At each end of a gripper's crank, a link turns on a 3 x 7 x 3 mm ball bearing pressed into it, and an M3 screw with a 5.5 mm head clamps the bearing's inner ring to the crank. The part wanted here goes between head and bearing. The inner ring is 4.3 mm across and stands still with the screw; the outer ring and the link turn, with their faces flush with it. If the press fit ever lets go, the link must not slide off over the screw head. A passing finger limits the part's thickness to 1 mm. Two per gripper make 400 a year.

It has two jobs that pull against each other: touch only the 4.3 mm inner ring, yet reach past the 7 mm bearing to hold the link. A plain washer can do one or the other, so this one is stepped.

The step is 4.3 mm across and 0.2 mm high, and takes the screw's clamping force straight into the inner ring. Above it a flange 8.5 mm across covers the bearing and overlaps the link by 0.75 mm all round. It runs 0.2 mm clear and touches only if the link starts to creep.

The whole part is 0.8 mm thick, within the 1 mm allowed, with a 3.1 mm bore that keeps it centred on the screw. Step, flange and bore are all round, so it is turned from bar. Stainless 303 cuts cleanly at this size and needs no coating, which would narrow the bore.

The model, in FreeCAD:

```python
"""Pivot washer."""

import FreeCAD as App
import Part
from FreeCAD import Vector

CLEAR = {2: 2.2, 3: 3.2, 4: 4.3}
PLAY = 0.05
SPACER_D = 4.3
SPACER_T = 0.8
PIVOT_WASHER_D = 8.5


def turned(profile):
    """Revolves corners (radius, z) about Z."""
    points = [Vector(r, 0, z) for r, z in profile]
    face = Part.Face(Part.makePolygon(points + points[:1]))
    return face.revolve(Vector(0, 0, 0), Vector(0, 0, 1), 360)


PIVOT_SPACER = [(CLEAR[3] / 2 - PLAY, 0), (SPACER_D / 2, 0), (SPACER_D / 2, SPACER_T), (CLEAR[3] / 2 - PLAY, SPACER_T)]
PIVOT_WASHER = [*PIVOT_SPACER[:2], (SPACER_D / 2, 0.2), (PIVOT_WASHER_D / 2, 0.2), (PIVOT_WASHER_D / 2, SPACER_T), PIVOT_SPACER[3]]

result = turned(PIVOT_WASHER)
Part.show(result)
```
